- Rocking shaft of a miniature gauge: one short wire turns it and a longer wire passes the motion on.
- Datum: the middle of its axis.
- Bearings: two facing 60° cone cups, 1 mm wide at the mouth, with mouths 14.67 mm apart. End play about 0.006 mm.
- Short wire: 0.8 mm diameter, crossing the axis at the middle.
- Long wire: 0.8 mm diameter, crossing the axis 6.06 mm from the middle, at 113° to the short one seen along the shaft.
- Motion: rocks through about 21°.
- Load: below 0.2 N on the short wire, 1.66 mm from the axis.
- Room: a groove 2.5 mm wide and 16.2 mm long, its floor 1.1 mm below the axis.
- Dry, no lubricant.

The loads are tiny, but any wear or slack at the bearings shows on the dial. I turn the shaft from hard 301 stainless and polish it, because its ends rub dry.

Each end is a half ball of 0.3 mm radius on a stem of the same thickness. A ball centres itself in a cone and tolerates slight misalignment between the cups. At 15.8 mm overall, the balls sit in the cups with the asked end play. The stems are only 0.9 mm long, which keeps them stiff and still holds the shaft's shoulders 0.34 mm clear of the cup mouths.

Between the stems the shaft is 1.6 mm thick. That leaves 0.4 mm of metal on either side of each 0.8 mm cross hole and 0.3 mm to the groove's floor. Both holes go right through, so each wire's tail can be laser-welded from the far side.

The part in FreeCAD (millimetres):

```python
"""Crank."""

from math import cos, radians, sin
import FreeCAD as App
import Part
from FreeCAD import Vector

MODULE = 0.3
PINION_TEETH = 9
SECTOR_TEETH = 54
CENTRES = MODULE * (PINION_TEETH + SECTOR_TEETH) / 2
CRANK_D = 1.6
CRANK_L = 15.8
BALL_R = 0.3
STEM_L = 0.9
WIRE_D = 0.8
LEVER = 2.82
FEELER_DIP, ARM_LEAN, BED_TURN = 16, 7, 20  # at zero pressure; crank to the gears' line of centres, for an even scale
ARM_X = CENTRES * cos(radians(BED_TURN)) - LEVER


def polar(r, angle):
    return Vector(r * cos(radians(angle)), r * sin(radians(angle)), 0)


FEELER_SEAT = (Vector(0, 0, 0), polar(1, 90 - FEELER_DIP))
ARM_SEAT = (Vector(0, 0, ARM_X), polar(1, 180 + ARM_LEAN))

shoulder = CRANK_L / 2 - STEM_L
end = CRANK_L / 2
ball_z = end - BALL_R
mid = BALL_R * cos(radians(45))

top_ball = Part.Arc(Vector(0, 0, end), Vector(mid, 0, ball_z + mid), Vector(BALL_R, 0, ball_z))
side = Part.makePolygon([
    Vector(BALL_R, 0, ball_z),
    Vector(BALL_R, 0, shoulder),
    Vector(CRANK_D / 2, 0, shoulder),
    Vector(CRANK_D / 2, 0, -shoulder),
    Vector(BALL_R, 0, -shoulder),
    Vector(BALL_R, 0, -ball_z),
])
bottom_ball = Part.Arc(Vector(BALL_R, 0, -ball_z), Vector(mid, 0, -ball_z - mid), Vector(0, 0, -end))
axis = Part.makeLine(Vector(0, 0, -end), Vector(0, 0, end))
profile = Part.Wire([top_ball.toShape()] + side.Edges + [bottom_ball.toShape(), axis])
crank = Part.Face(profile).revolve(Vector(0, 0, 0), Vector(0, 0, 1), 360)

for seat, direction in (FEELER_SEAT, ARM_SEAT):
    crank = crank.cut(Part.makeCylinder(WIRE_D / 2, 2 * CRANK_D, seat - direction * CRANK_D, direction))

result = crank
Part.show(result)
```
